Design the front closure of a robot's spring balancer, in which a 50 mm rod pulls a piston forward and squeezes three nested springs with up to 23.2 kN. Measured from the housing's front face, a ring from 232 to 276 across with twelve M10 threads on 255, the outer spring (226 outside, 186 inside) seats at 0. The middle one (180 outside) and a plastic guide with a 100 bore, which carries the inner spring, seat 4 further in. A flanged bush, 60 across and 60 long with a flange 75 by 7.5, guides the rod, the rod's eye and the arm's crank come within 33 and 35 of the front face, the piston has 3 mm of room all round, and air must get in and out over a stroke of 190; we build 400 a year.

With only 33 mm free in front, the long bush has to reach inward. The cover is therefore a 20 mm plate with a nose that runs 32.5 into the housing and holds the bush right up to its flange. The bush's flange ends at 27.5, which leaves 5.5 to the rod's eye.

The nose is 99.8 across, so it also centres the spring guide. A step 184 across and 4 high centres the outer spring, and its face is the seat for the middle spring and the guide.

All of this is round, so I turn it from C45 and then drill and engrave it on the mill. Twelve M10 screws share 23.2 kN, 1.9 kN each, and their heads are sunk 11. No spigot centres the cover in the housing: the piston's 3 mm of room covers the play in the screw holes. Two 7 mm vents run through the nose, just outside the bush's flange.

The springs never go slack. Even with the rod fully in they push the cover with about 15 kN, and with the rod out they would throw it about 55 mm, onto the hub of the robot's arm, once its screws are undone. A plain face would give no warning of that, so the front face bears one above the bush, engraved in letters 6 high: springs under load, undo these screws only in a press. The letters are 0.5 deep, so that they still read under paint.

The part in CadQuery (millimetres):

```python
"""Balancer front cover."""

import cadquery as cq

PLAY = 0.1  # comes off a spigot
CAN_NOSE_R = 138
COVER_T = 20
SPRING_STEP = 4  # each spring's seats stand a step higher than its outer neighbour's, and pilot that one
SPRING_WIRE, SPRING_OUTER = 20, 226
OUTER_PILOT = SPRING_OUTER / 2 - SPRING_WIRE - 1
GUIDE_TUBE_BORE = 100
BUSH_D = 60
BUSH_L = 60
BUSH_FLANGE_T = 7.5
COVER_NOSE = COVER_T + BUSH_FLANGE_T - BUSH_L
BORE_R = BUSH_D / 2
SPIGOT_R = GUIDE_TUBE_BORE / 2 - PLAY
FRONT_COVER = [
    (BORE_R + 0.5, COVER_NOSE),
    (SPIGOT_R - 2, COVER_NOSE),
    (SPIGOT_R, COVER_NOSE + 2),
    (SPIGOT_R, -SPRING_STEP),
    (OUTER_PILOT - 1.5, -SPRING_STEP),
    (OUTER_PILOT, -SPRING_STEP + 1.5),
    (OUTER_PILOT, 0),
    (CAN_NOSE_R - 0.5, 0),
    (CAN_NOSE_R, 0.5),
    (CAN_NOSE_R, COVER_T - 2),
    (CAN_NOSE_R - 2, COVER_T),
    (BORE_R + 0.5, COVER_T),
    (BORE_R, COVER_T - 0.5),
    (BORE_R, COVER_NOSE + 0.5),
]
WARNING = ("SPRINGS UNDER LOAD", "UNDO THESE SCREWS", "ONLY IN A PRESS")  # engraved between the upper vent and the screws
WARNING_Y, LINE_STEP, LETTER_H, LETTER_DEEP = 91, 11, 6, 0.5
FONT_SIZE = LETTER_H / 0.7  # a capital is about 0.7 of its font's size
BASELINE = (2384 / 2 - 1901) / 2048 * FONT_SIZE  # from the middle of a line, by the font's line spacing and ascent


def line_width(words):
    """The width a line of text takes up, with the space beside its letters."""
    ends = [cq.Compound.makeText(t, FONT_SIZE, 1, halign="left", valign="bottom").BoundingBox().xmax for t in (words + "I", "I")]
    return ends[0] - ends[1]


cover = cq.Workplane("XZ").polyline(FRONT_COVER).close().revolve(360, (0, 0), (0, 1))

# M10 socket screws, heads sunk
cover = (
    cover.copyWorkplane(cq.Workplane("XY", origin=(0, 0, COVER_T)))
    .polarArray(255 / 2, 15, 360, 12)
    .cboreHole(11, 18, 11)
)

# two vents
cover = (
    cover.copyWorkplane(cq.Workplane("XY", origin=(0, 0, COVER_T)))
    .pushPoints([(0, 85 / 2), (0, -85 / 2)])
    .hole(7)
)

for k, words in enumerate(WARNING):
    start = (-line_width(words) / 2, WARNING_Y - k * LINE_STEP + BASELINE, COVER_T - LETTER_DEEP)
    text = cq.Compound.makeText(
        words, FONT_SIZE, LETTER_DEEP, halign="left", valign="bottom", position=cq.Plane(start)
    )
    # cleaning the flat letters joins the short curves of their outlines
    letters = cq.Workplane(obj=text).faces(">Z").clean().extrude(-LETTER_DEEP, combine=False)
    cover = cover.cut(letters)

result = cover
```
